In a small air gripper this part turns the piston's stroke into the travel of three jaws at 120°. Heights are from the floor of its pocket, in the closed position. It rises 3.7 mm under up to 121 N and is pulled back with up to 104 N; a cover lies at 8.5. Each jaw's foot spans heights 2.5 to 6.43 and has a T-slot leaning 30° from the axis, outward towards the floor, 6 mm wide and 1.5 thick, behind lips up to 2.2 thick with a 3.1 mm gap. The slot's back face crosses radius 5 at height 6.43. The part is lowered from above through three radial slots 5.05 mm wide, which meet in a round pocket of 8 mm diameter and at the floor run out to radius 10, with 2.2 mm corners. Below the floor it passes a 4 mm wall with a 6 H7 hole and a 6 × 1 O-ring, and ends in the piston's 6 mm seat at -9.9, where it must come apart for service. The air may be damp; 2,000 are needed yearly.

Arms and stem are one piece, so the only bolted joint is the one at the piston, where service needs it. Stainless 420 resists damp air and hardens enough for sliding hooks. The blank is turned, the arms are milled, and each head is finished on an angle plate. After hardening only the stem is ground, to 5.96 mm, with a 5.6 mm relief under the arms for the wheel.

The heads are 4.8 mm wide to pass the 5.05 mm slots, which also set the part's angle. At 1.4 mm thick they have 0.1 mm of play in the jaws, and the 2.6 mm groove behind clears the 2.2 mm lips.

The arms are 4 mm high and sit 0.4 mm off the floor. That keeps 1.9 mm of height in the foot when closed and 2.3 mm when open, and 0.4 mm under the cover. The stem's end has a 1.1 mm cone that opens the O-ring gently, and an M3 thread by which the piston is bolted on.

CAD program (build123d, mm):

```python
"""Wedge. z = 0 is the underside of the arms; the first arm points along x."""

import math
from build123d import *

JAWS = 3
WEDGE_ANGLE = 30  # from the axis
PISTON_STROKE = 3.7  # 2 mm at each jaw once the hooks' play is taken up
GUIDE_PLAY = 0.07  # ground jaw in its slot; hard anodising and nickel leave 0.035
HOOK_PLAY = 0.1  # the air takes it up at every grip; wide because no wheel reaches into the hardened T-slot
EDGE = 0.2  # broken edges and small lead-ins
LEAD = 0.3  # lead-ins
SEAL_LEAD = 1.1  # length of the 15 to 18 degree cones that squeeze an O-ring to size
M3 = (3, 0.5, 2.5)
DRILL_POINT = 140
BODY_H = 32
LIP_T = 3
FOOT_SLOT_H = 4
GUIDE_Z = BODY_H - LIP_T - FOOT_SLOT_H  # the ledges that the jaws run on
SPIGOT_DEPTH = 1.5
STEM_HOLE = 6  # H7
WALL_T = 4  # dividing wall
JAW_R = 5  # from the axis to where the T-slot's back face meets the top of the jaw's foot, closed
FOOT_H = FOOT_SLOT_H - GUIDE_PLAY
HOOK_SLOT_T = 1.5
PLUG_H = 3.6
PISTON_H = 8.7
STEM_SEAT_DEPTH = 2.2
CLIP_T = 1
PLUG_Z = SPIGOT_DEPTH + CLIP_T
PISTON_Z = PLUG_Z + PLUG_H
WALL_Z = PISTON_Z + PISTON_H + PISTON_STROKE
FLOOR_Z = WALL_Z + WALL_T
WEDGE_D, WEDGE_H, WEDGE_LIFT = 16, 4, 0.4  # WEDGE_LIFT: over the pocket's floor
HEAD_W, HEAD_T, WEB_W = 4.8, HOOK_SLOT_T - HOOK_PLAY, 2.7  # the heads pass down the neck slots, which clock them
HEAD_GROOVE_W, ARM_ROOT = 2.6, 2.5  # groove behind each head, radius between the arms
WEDGE_Z = FLOOR_Z + WEDGE_LIFT
STEM_D, STEM_L = STEM_HOLE - 0.04, WEDGE_Z - (PISTON_Z + PISTON_H - STEM_SEAT_DEPTH)
STEM_RELIEF_D, STEM_RELIEF_W = 5.6, 1  # run-out for the grinding wheel
STEM_THREAD_DEPTH, STEM_DRILLED = 6, 7.5


def slant(x, z):
    """A plane at the wedge's angle through (x, 0, z). Its x runs down the slope, its normal points out and up."""
    a = math.radians(WEDGE_ANGLE)
    return Plane((x, 0, z), x_dir=(math.sin(a), 0, -math.cos(a)), z_dir=(math.cos(a), 0, math.sin(a)))


HEAD_PLANE = slant(JAW_R, GUIDE_Z + FOOT_H - WEDGE_Z).offset(-HOOK_PLAY / 2)  # outer face of a head, in the wedge
OUTWARD = (Align.MIN, Align.CENTER)


def blind_hole(drill, drilled, wide, deep, mouth):
    """The room of a tapped or reamed hole below z = 0, with its chamfered mouth and the drill's point."""
    point = drill / 2 / math.tan(math.radians(DRILL_POINT / 2))
    with BuildPart(mode=Mode.PRIVATE) as hole:
        with BuildSketch(Plane.XZ):
            Polygon((0, 0), (mouth / 2, 0), (wide / 2, (wide - mouth) / 2), (wide / 2, -deep), (drill / 2, -deep),
                    (drill / 2, -drilled), (0, -drilled - point), align=None)
        revolve(axis=Axis.Z)
    return hole.part


stem, relief = STEM_D / 2, STEM_RELIEF_D / 2
bolt_hole = blind_hole(M3[2], STEM_DRILLED, M3[0], STEM_THREAD_DEPTH, M3[0] + 2 * EDGE)
with BuildPart() as wedge:
    # three arms
    with BuildSketch() as star:
        with PolarLocations(0, JAWS):
            Rectangle(WEDGE_D, HEAD_W, align=OUTWARD)
        fillet(star.vertices().sort_by_distance((0, 0, 0))[:JAWS], ARM_ROOT)
        Circle(WEDGE_D / 2, mode=Mode.INTERSECT)
    extrude(amount=WEDGE_H)

    # each arm's slanted face, and the two grooves that leave its T-head
    for k in range(JAWS):
        face = Plane(Rot(0, 0, 360 / JAWS * k) * HEAD_PLANE.location)
        with BuildSketch(face):
            Rectangle(WEDGE_D, 2 * HEAD_W)
        extrude(amount=WEDGE_H, mode=Mode.SUBTRACT)
        with BuildSketch(face.offset(-HEAD_T)):
            Rectangle(WEDGE_D, 2 * HEAD_W)
            Rectangle(WEDGE_D, WEB_W, mode=Mode.SUBTRACT)
        extrude(amount=-HEAD_GROOVE_W, mode=Mode.SUBTRACT)

    # lead-ins under each head: its tip and both flanks
    chamfer(wedge.edges().group_by(Axis.Z)[0].sort_by(lambda edge: edge.center().length)[-3 * JAWS:], LEAD)

    # stem, with the thread for the piston bolt
    with BuildSketch(Plane.XZ):
        Polygon((0, 0), (0, -STEM_L), (stem - LEAD, -STEM_L), (stem, SEAL_LEAD - STEM_L), (stem, -STEM_RELIEF_W),
                (relief, -STEM_RELIEF_W), (relief, 0), align=None)
    revolve(axis=Axis.Z)
    with Locations(Pos(0, 0, -STEM_L) * Rot(180, 0, 0)):
        add(bolt_hole, mode=Mode.SUBTRACT)

result = wedge.part
```
